We need the load-bearing panel of a folding table on which a dog stands. Finished with a 1.5 mm edging all round, the top measures 810 x 485 mm with 28 mm corners. A 2 mm rubber mat is glued to the upper face.

The grooming arm's clamp grips the top over its edge, at the middle of the +x end, and needs no holes. Everything else hangs from the underside on 4.8 mm tapping screws, which enter by up to 14.2 mm. Their places, in mm from the panel's centre:
- leg brackets: x = -365.7, -319.7, 320.1 and 366.1, each at y = ±125
- brace brackets: x = -147.9, -115.9, 121.3 and 153.3, each at y = ±82.6
- clip posts: (167.2, 219.4) and (-166.0, 220.0)
- buffer: (10, 0)

The legs carry it on two lines 686 mm apart. Allow for 500 N midway. Wet dogs and daily wiping are normal. No screw tip may reach the mat. Cost counts for more than mass. 6,000 a year.

The panel must be stiff, hold screws and cost little, so it is MDF, routed from sheet. Taking off the edging leaves 807 x 482 mm with 26.5 mm corners.

Thickness follows from sag and screws. At 18 mm, 500 N at mid-span gives 500 x 686 / 4 = 86 N m, or 3.3 MPa, and a sag of about 6 mm with a modulus of 2.5 GPa. A 15 mm panel would sag about 10 mm and leave under 1 mm of wood above the longest screw.

The 19 pilot holes are 3.2 mm in diameter and 15 mm deep. That is just deeper than the screws go, and leaves 3 mm closed under the mat. They are drilled in the same set-up as the outline is routed, so brackets and edge keep their places.

MDF swells when wet, so all faces and edges are sealed. At about 5.2 kg it is a heavy panel, which the low price pays for.

The model, in OpenSCAD:

```openscad
// Board.

$fn = 96;

TOP_L = 810;
TOP_W = 485;
TOP_R = 28;
HEIGHT = 790;
BOARD_T = 18;
MAT_T = 2;  // under the edge band
BAND_T = 1.5;
PILOT_D = 3.2;
PILOT_DEEP = 15;
BUFFER_X = 10;
BUFFER_H = 25;
CLIP_AT = 510;
UNDER = HEIGHT - MAT_T - BOARD_T;
TUBE_D = 25;
SPLAY = 2;
BOW_X = 355;
BOW_Z = 386;
BOW_FLAT = 280;
BOW_R = 75;
BOW_ANGLE = 87;
UPRIGHT_Y = 125;
LEFT = 0;  // indices into the [left, right] pairs
RIGHT = 1;
PIVOT_DROP = [32, 43];  // below the board
EYE_DROP = [197.5, 192];  // from the pivot to the brace's rivet
SADDLE_T = 2.5;
SHEET_T = 2;
WEB_SCREWS = 46;
UPPER_L = 156;
LOWER_L = 142;
LINK_T = 2.5;
PAST_CENTRE = 3;  // the knee locks past centre
ANCHOR_DROP = 26;
RIVET_PLAY = 0.1;
SPACER_T = 3;
LEAF_T = 0.8;
LUG_SCREWS = 32;
LUG_SCREW_IN = 16;
LOWER_Y = UPRIGHT_Y - TUBE_D / 2 - SADDLE_T;  // outer faces of the lower link, upper link and lug
UPPER_Y = LOWER_Y - LINK_T - RIVET_PLAY - LEAF_T - SPACER_T;
LUG_Y = UPPER_Y - SHEET_T - SPACER_T;
SIDES = [1, -1];  // the right leg is laid out as the left one and turned round
PIVOT_UP = [for (drop = PIVOT_DROP) (UNDER - drop - BOW_Z) / cos(SPLAY)];
EPS = 0.01;

function spread(count, pitch) = [for (i = [0 : count - 1]) (i - (count - 1) / 2) * pitch];

function toward(length, angle) = [length * cos(angle), 0, length * sin(angle)];

function slope(a, b) = atan2(b.z - a.z, b.x - a.x);

function on_leg(up) = [-BOW_X, 0, BOW_Z] + toward(up, 90 - SPLAY);

function on(side, point, y = 0) = [SIDES[side] * point.x, SIDES[side] * y, point.z];

PIVOT = [for (up = PIVOT_UP) on_leg(up)];
EYE = [for (side = [LEFT, RIGHT]) on_leg(PIVOT_UP[side] - EYE_DROP[side])];
SPAN = sqrt(pow(UPPER_L, 2) - pow(PAST_CENTRE, 2)) + sqrt(pow(LOWER_L, 2) - pow(PAST_CENTRE, 2));
ANCHOR = [for (eye = EYE) eye + toward(SPAN, asin((UNDER - ANCHOR_DROP - eye.z) / SPAN))];
LIE_LEFT = asin((PIVOT_DROP[LEFT] - BUFFER_H - TUBE_D / 2) / PIVOT_UP[LEFT]);
LEFT_BOW = on(RIGHT, PIVOT[LEFT] + toward(PIVOT_UP[LEFT], LIE_LEFT));
LIE_RIGHT = slope(PIVOT[RIGHT], LEFT_BOW) - asin(TUBE_D / norm(LEFT_BOW - PIVOT[RIGHT]));
LIE = [LIE_LEFT, LIE_RIGHT];

LEG_SCREWS = [
    for (side = [LEFT, RIGHT], s = [-1, 1], x = spread(2, WEB_SCREWS))
        on(side, PIVOT[side] + [x, 0, 0], s * UPRIGHT_Y)
];
BRACE_SCREWS = [
    for (side = [LEFT, RIGHT], s = [-1, 1], x = spread(2, LUG_SCREWS))
        on(side, ANCHOR[side] + [x, 0, 0], s * (LUG_Y - LUG_SCREW_IN))
];
BOW_LEAN = 90 - BOW_ANGLE;
CLIP_Y = [
    for (up = PIVOT_UP)
        BOW_FLAT / 2 + BOW_R * cos(BOW_LEAN)
            + (CLIP_AT - up - BOW_R * (1 - sin(BOW_LEAN))) * tan(BOW_LEAN)
];
POST = [
    for (side = [LEFT, RIGHT])
        on(side, PIVOT[side] + [CLIP_AT * cos(LIE[side]), 0, 0], SIDES[side] * CLIP_Y[side])
];  // over the rear legs
PILOTS = concat(LEG_SCREWS, BRACE_SCREWS, POST, [[BUFFER_X, 0, 0]]);

module pilots() {
    for (p = PILOTS)
        translate([p.x, p.y, -EPS])
            cylinder(d = PILOT_D, h = PILOT_DEEP + EPS);
}

module board() {
    difference() {
        linear_extrude(BOARD_T)
            offset(r = TOP_R - BAND_T)
                square([TOP_L - 2 * TOP_R, TOP_W - 2 * TOP_R], center = true);
        pilots();
    }
}

board();
```
